- Long bar of a parallelogram that keeps a robot's load level. 200 a year.
- Pins parallel, 1,020 mm apart, as on the lower arm beside it.
- Lower pin: fixed to the robot, with two 32007 taper bearings (Ø62 cups) back to back. The cups need a shoulder 8 mm wide with a 56 mm bore. Room along the pin 62 mm, for bearings, seal and cap.
- Upper pin: held by the link, shank Ø30.05 x 38, collar seated 50 mm from the lower eye's inner face. A rocker turns on it, on bearings whose middle lies 32 mm beyond that seat.
- Lower arm: its head reaches 120 mm from its own centre line toward the link, between about 560 and 800 mm from the lower pin. The line through the link's pins closes to 110 mm from that centre line, in the same plane.
- Load: 5 kN, push and pull, at every cycle.
- Dust; the bearings are regreased.

A straight bar would run into the arm's head, since the pin line comes nearer than the head reaches. The link is therefore bowed 120 mm away from it. With a band 60 mm wide, at least 40 mm stays free beside the head.

The bow turns the load into bending: 5,000 N x 120 mm = 600 N m at the middle. The band is 34 mm deep, pocketed from both sides to a 10 mm web between 8 mm rims. That section has about 440,000 mm⁴, so bending gives 41 MPa and the direct load 5 MPa. The load also enters the upper pin 52 mm further out than the lower one. This bends the band across its depth, where it has only about 56,000 mm⁴. The worst place is about 765 mm from the lower pin: there the bow's 455 N m gives 31 MPa, 5,000 N x 40 mm = 200 N m across the depth gives 61 MPa, and with the direct load that makes 97 MPa. Ductile iron of 400 MPa strength endures about 120 MPa in full reversal with its casting skin on, so it bears this in both directions, and sand casting gives bow, pockets and eyes in one piece.

The lower eye is 82 mm across, with a cup seat on each side of the shoulder. A nipple feeds grease through the shoulder between the bearings. The upper boss is bored 30 mm for a press fit and has an M8 set screw. Both bores are cut in one set-up, which holds their distance.

The model, in CadQuery:

```python
"""Rear link. The lower pin's axis is at x = y = 0, with the upper pin toward +x and the lower arm toward +y. The lower eye's inner face is at z = 84."""

import math
import cadquery as cq


def polar(length, angle, start=(0, 0)):
    return (start[0] + length * math.cos(math.radians(angle)), start[1] + length * math.sin(math.radians(angle)))


def heading(start, end):
    return math.degrees(math.atan2(end[1] - start[1], end[0] - start[0]))


LOWER_ARM = 1020
DRAFT = 2
LEAD_IN = 0.8
SET_SCREW = 8
PORT = 8
EYE_R, EYE_LONG, BOSS_R = 41, 62, 36
BEARING_D = 62
BEARING_SEAT, EYE_BLEND = BEARING_D - 0.04, 36  # P7: the cups are pressed in, since the load reverses
CUP_SEAT_AT = 26
CUP_SPACING = 8
CUP_SHOULDER = 56
NIPPLE_TAP = 8
GREASE_WAY = 4
PIN_SHANK = 30
PIN_SET_SCREW = 19
LINK_EYE = 84
ROCKER_EYE = 136
EYE_GAP = 2
PIN_SCREW_ANGLE, NIPPLE_ANGLE = 20, 265
LINK_FAR, LINK_NEAR, LINK_WEB, LINK_RIM = 96, 130, 10, 8
REAR_LINK_WIDE, REAR_LINK_BOW, REAR_LINK_PADS = 60, 120, (70, 352, 668, 950)

LINK_BOSS = ROCKER_EYE - EYE_GAP
LINK_PARTING = (LINK_FAR + LINK_NEAR) / 2
BOW_R = (LOWER_ARM ** 2 / 4 + REAR_LINK_BOW ** 2) / (2 * REAR_LINK_BOW)
BOW_CENTRE = (LOWER_ARM / 2, BOW_R - REAR_LINK_BOW)


def disc(radius, at=(0, 0)):
    return cq.Sketch().push([at]).circle(radius)


def drafted_half(sketch, depth, edge=0):
    """One side of a cast wall or boss, from its parting at z = 0 upward."""
    half = cq.Workplane("XY").placeSketch(sketch).extrude(depth, taper=DRAFT)
    return half.faces(">Z").edges().fillet(edge) if edge else half


def drafted(sketch, low, high, edge=0):
    """A cast wall or boss from low to high: widest at its parting, with draft to both sides and rounded edges."""
    upper = drafted_half(sketch, high - LINK_PARTING, edge)
    lower = drafted_half(sketch, LINK_PARTING - low, edge).mirror("XY")
    return upper.union(lower).translate((0, 0, LINK_PARTING))


def radial(at, angle, depth):
    """A plane whose normal points away from a pin's axis, for a set screw or a grease hole."""
    return cq.Plane(origin=(*at, depth), xDir=(0, 0, 1), normal=(*polar(1, angle), 0))


def bow_angle(x):
    return math.degrees(math.asin((x - LOWER_ARM / 2) / BOW_R)) - 90


def on_bow(x, out=0):
    """A point of the rear link's arc at x, moved outward from the arc's centre."""
    return polar(BOW_R + out, bow_angle(x), BOW_CENTRE)


def bow_band(start, end, wide, radius, inset, height):
    """The outline of a band along the bow with rounded corners, moved inward by inset, at a height."""
    first, last, middle = bow_angle(start), bow_angle(end), (start + end) / 2
    outer, inner = BOW_R + wide / 2 - radius, BOW_R - wide / 2 + radius
    outer_turn = math.degrees(math.asin(radius / outer))
    inner_turn = math.degrees(math.asin(radius / inner))

    def corner(reach, angle, begin, finish):
        centre = polar(reach, angle, BOW_CENTRE)
        return [polar(radius - inset, a, centre) for a in (begin, (begin + finish) / 2, finish)]

    a = corner(outer, first + outer_turn, first - 90, first + outer_turn)
    b = corner(outer, last - outer_turn, last - outer_turn, last + 90)
    c = corner(inner, last - inner_turn, last + 90, last - inner_turn + 180)
    d = corner(inner, first + inner_turn, first + inner_turn + 180, first + 270)
    return (
        cq.Workplane("XY", origin=(0, 0, height))
        .moveTo(*a[0])
        .threePointArc(a[1], a[2])
        .threePointArc(on_bow(middle, wide / 2 - inset), b[0])
        .threePointArc(b[1], b[2])
        .lineTo(*c[0])
        .threePointArc(c[1], c[2])
        .threePointArc(on_bow(middle, inset - wide / 2), d[0])
        .threePointArc(d[1], d[2])
        .close()
        .val()
    )


def blend(at, radius, out):
    """The arc that flares a side of the bow into an eye: its points on the eye, midway and on the bow."""
    reach = BOW_R + out + math.copysign(EYE_BLEND, out)
    turn = math.degrees(math.acos((BOW_R ** 2 + reach ** 2 - (radius + EYE_BLEND) ** 2) / (2 * BOW_R * reach)))
    angle = heading(BOW_CENTRE, at) + (turn if at[0] < BOW_CENTRE[0] else -turn)
    centre = polar(reach, angle, BOW_CENTRE)
    on_eye = polar(radius, heading(at, centre), at)
    on_side = polar(BOW_R + out, angle, BOW_CENTRE)
    chord_middle = ((on_eye[0] + on_side[0]) / 2, (on_eye[1] + on_side[1]) / 2)
    return on_eye, polar(EYE_BLEND, heading(centre, chord_middle), centre), on_side


def link_outline():
    """The bowed outline that flares into its eyes."""
    eye_r, boss_r, out = EYE_R - 1.5, BOSS_R - 1.5, REAR_LINK_WIDE / 2
    eye_outer, eye_inner = [blend((0, 0), eye_r, side) for side in (out, -out)]
    boss_outer, boss_inner = [blend((LOWER_ARM, 0), boss_r, side) for side in (out, -out)]
    return (
        cq.Sketch()
        .arc(*eye_outer)
        .arc(on_bow(LOWER_ARM / 2, out), boss_outer[2])
        .arc(boss_outer[1], boss_outer[0])
        .arc((LOWER_ARM + boss_r, 0), boss_inner[0])
        .arc(boss_inner[1], boss_inner[2])
        .arc(on_bow(LOWER_ARM / 2, -out), eye_inner[2])
        .arc(eye_inner[1], eye_inner[0])
        .arc((-eye_r, 0), eye_outer[0])
        .assemble()
    )


link = drafted(link_outline(), LINK_FAR, LINK_NEAR, edge=3)

# The pockets on both sides, which leave a web in the middle
pocket_mouth, pocket_floor = LINK_FAR - 1, LINK_PARTING - LINK_WEB / 2
pocket_inset = (pocket_floor - pocket_mouth) * math.tan(math.radians(6))
for start, end in zip(REAR_LINK_PADS, REAR_LINK_PADS[1:]):
    band = (start + 30, end - 30, REAR_LINK_WIDE - 2 * LINK_RIM, 10)
    outlines = [bow_band(*band, 0, pocket_mouth), bow_band(*band, pocket_inset, pocket_floor)]
    pocket = cq.Workplane(obj=cq.Solid.makeLoft(outlines, True)).faces(">Z").edges().fillet(4)
    link = link.cut(pocket).cut(pocket.mirror("XY", (0, 0, LINK_PARTING)))

for x in REAR_LINK_PADS:
    link = link.union(drafted(disc(17, on_bow(x)), LINK_FAR - 3, LINK_NEAR + 3, edge=1.5))

link = link.union(drafted(disc(EYE_R), LINK_EYE, LINK_EYE + EYE_LONG))
link = link.union(drafted(disc(BOSS_R, (LOWER_ARM, 0)), LINK_FAR - 2, LINK_BOSS))

# The two bearing seats of the pivot's eye, and the grease way that opens in the shoulder between them
seat_r = BEARING_SEAT / 2
eye_top = LINK_EYE + EYE_LONG
shoulder = LINK_EYE + CUP_SEAT_AT
eye_bore = (
    cq.Workplane("XZ")
    .polyline([
        (0, LINK_EYE - 0.2),
        (seat_r + LEAD_IN + 0.2, LINK_EYE - 0.2),
        (seat_r, LINK_EYE + LEAD_IN),
        (seat_r, shoulder),
        (CUP_SHOULDER / 2, shoulder),
        (CUP_SHOULDER / 2, shoulder + CUP_SPACING),
        (seat_r, shoulder + CUP_SPACING),
        (seat_r, eye_top - LEAD_IN),
        (seat_r + LEAD_IN + 0.2, eye_top + 0.2),
        (0, eye_top + 0.2),
    ])
    .close()
    .revolve(360, (0, 0, 0), (0, 1, 0))
)
nipple_plane = radial((0, 0), NIPPLE_ANGLE, shoulder + CUP_SPACING / 2)
nipple = cq.Workplane(nipple_plane).workplane(offset=EYE_R - NIPPLE_TAP).circle(PORT / 2).extrude(NIPPLE_TAP + 1)
grease_way = cq.Workplane(nipple_plane).circle(GREASE_WAY / 2).extrude(EYE_R)
link = link.cut(eye_bore).cut(nipple).cut(grease_way)

# The seat of the link pin, with its set screw
pin_bore = (
    cq.Workplane("XZ", origin=(LOWER_ARM, 0, 0))
    .polyline([
        (0, LINK_BOSS - 60),
        (PIN_SHANK / 2, LINK_BOSS - 60),
        (PIN_SHANK / 2, LINK_BOSS - LEAD_IN),
        (PIN_SHANK / 2 + LEAD_IN + 0.2, LINK_BOSS + 0.2),
        (0, LINK_BOSS + 0.2),
    ])
    .close()
    .revolve(360, (0, 0, 0), (0, 1, 0))
)
set_screw = (
    cq.Workplane(radial((LOWER_ARM, 0), PIN_SCREW_ANGLE, LINK_BOSS - PIN_SET_SCREW))
    .circle(SET_SCREW / 2)
    .extrude(BOSS_R + 2)
)
link = link.cut(pin_bore).cut(set_screw)

result = link
```
